- Joins the crosshead of a clamp cylinder to one of two toggles that lock a casting die.
- With the die locked, its two pins are 16 mm apart along the cylinder's axis and 63 mm apart across it.
- Both pins are 16 mm in diameter and turn in pressed-in bronze bushes of 22 mm outside diameter.
- Each end works in a fork 44.4 mm wide. The crosshead's fork has its floor 20 mm from the pin's centre.
- The cylinder pushes with 19 kN and pulls with 12.6 kN, shared by two such parts. Near the locked position they stand almost square to its axis.
- It swings at every machine cycle, under a hood, with oiled pins.
- 200 a year.

The angle decides the load. The pins are √(16² + 63²) = 65 mm apart, and only 16/65 of the link's force acts along the cylinder. A push of 9.5 kN per link therefore becomes 38.6 kN, and a pull of 6.3 kN becomes 25.6 kN.

I mill the link from C45 flat bar as a plain oblong, 44 mm thick, which leaves 0.2 mm on each side in the forks. The ends have a radius of 17 mm and clear the fork's floor by 3 mm.

The weakest place is beside a bush, where 34 − 22 = 12 mm of width remains. Over 44 mm of thickness the pull gives 48 MPa there. The body between the eyes sees 26 MPa under the push.

Both 22 mm holes are reamed in one set-up, so that they stay parallel and the bushes bear over their whole length.

The model, in build123d:

```python
"""Drive link."""

from functools import cache
from math import atan2, degrees
from build123d import *

def pm(size):
    return (-size, size)


DRIVE_LINK = 65
SMALL_PIN_D = 16
BUSH_WALL = 3
SMALL_EYE_R = 17
LINK_Y = 22
ADD = Mode.ADD
CUT = Mode.SUBTRACT
ALONG = {"x": (1, 0, 0), "y": (0, 1, 0), "z": (0, 0, 1)}
MIDDLE = [(0, 0)]


def across(axis, at):
    return {"x": Plane.YZ.offset(at), "y": Plane.XZ.offset(-at), "z": Plane.XY.offset(at)}[axis]


def obround(start, end, width):
    with BuildSketch() as sketch:
        run = Vector(end) - Vector(start)
        with Locations(Vector(start) + run / 2):
            SlotCenterToCenter(run.length, width, rotation=degrees(atan2(run.Y, run.X)))
    return sketch.sketch


def prism(axis, sketch, span, mode=ADD, frame=Location()):
    extrude(frame * (across(axis, min(span)) * sketch), max(span) - min(span), dir=(frame * Pos(ALONG[axis])).position - frame.position, mode=mode)


def boss(axis, d, span, places=MIDDLE, mode=ADD, frame=Location()):
    with BuildSketch() as sketch:
        with Locations(*places):
            Circle(d / 2)
    prism(axis, sketch.sketch, span, mode, frame)


def drill(axis, d, span, places=MIDDLE, frame=Location()):
    boss(axis, d, span, places, CUT, frame)


@cache
def plain_link(length, eye, pin):
    with BuildPart() as part:
        prism("y", obround((0, 0), (length, 0), 2 * eye), pm(LINK_Y))
        drill("y", pin + 2 * BUSH_WALL, pm(LINK_Y), [(0, 0), (length, 0)])
    return part.part


result = plain_link(DRIVE_LINK, SMALL_EYE_R, SMALL_PIN_D)
```
